- Protects an aluminium conductor from the head of the bolt that presses a copper connection onto its back.
- The conductor is an upright bar, 25 mm wide and 20 mm deep, with 3 mm corner radii. An M8 screw passes from front to back through a 9 mm hole in its middle.
- Datum: the screw's axis. The head is 14 mm across and bears at the front. The back face must stay free for the copper.
- On one of the three conductors an insulating sleeve ends 17 mm below the axis, and the bar itself ends 29 mm above it.
- Tightening: 15 N m, so about 15/(0.2 × 0.008) = 9.4 kN.
- The part is live at up to 36 kV, in outdoor air at -25 to 40 C.
- It must not turn with the screw.
- Quantity: 120 a year.

Straight on the aluminium, the screw's head would bear on a ring from 9 to 14 mm, 90 mm², at 9400/90 = 104 MPa. A 3 mm steel plate between them spreads the force to about 20 mm across, or 250 mm², and so to 38 MPa.

The plate is the front of a U in stainless 304, laser cut and bent twice. Its legs run along the bar's sides with 0.2 mm of play each, which stops it turning as the screw is tightened. They end level with the bar's back, and so leave that face to the copper. The inside bends have the bar's own radius of 3 mm, so the plate can lie flat on the front.

The U is 28 mm high, with 10 mm below the screw and 18 mm above. The short side is down because of the sleeve: it keeps 7 mm clear, where 18 mm would ride onto it. Tumbling removes the burrs, which would concentrate the field on a live part.

The part in FreeCAD (millimetres):

```python
"""Tap clamp. A saddle round the lead's front, which spreads the force of the bolt at z = 0 over the aluminium."""

import FreeCAD as App
import Part
from FreeCAD import Vector

BACK = Vector(0, 1, 0)
CLEAR = {6: 6.6, 8: 9, 10: 11, 12: 13.5, 16: 17.5}
LEAD_W = 25
LEAD_T = 20
TAP_CLAMP_H = 28
TAP_CLAMP_T = 3
TAP_PLAY = 0.2
TAP_END = 10


def block(x, front, back, radius):
    """An upright block from -x to x, with its two front corners rounded."""
    box = Part.makeBox(2 * x, back - front, TAP_CLAMP_H, Vector(-x, front, -TAP_END))
    corners = [e for e in box.Edges
               if abs(e.CenterOfMass.y - front) < 1e-6 and abs(abs(e.CenterOfMass.x) - x) < 1e-6]
    return box.makeFillet(radius, corners)


def hole(d, spot, way, reach=8):
    """A hole along way, reaching to both sides of the spot."""
    return Part.makeCylinder(d / 2, 2 * reach, spot - way * reach, way)


x, y = (LEAD_W + TAP_CLAMP_T) / 2 + TAP_PLAY, -(LEAD_T + TAP_CLAMP_T) / 2
half = TAP_CLAMP_T / 2

# bends have an inside radius of the sheet's thickness
outside = block(x + half, y - half, LEAD_T / 2, 2 * TAP_CLAMP_T)
inside = block(x - half, y + half, LEAD_T / 2 + 5, TAP_CLAMP_T)
part = outside.cut(inside)
part = part.cut(hole(CLEAR[8], Vector(0, y, 0), BACK))

result = part.removeSplitter()
Part.show(result)
```
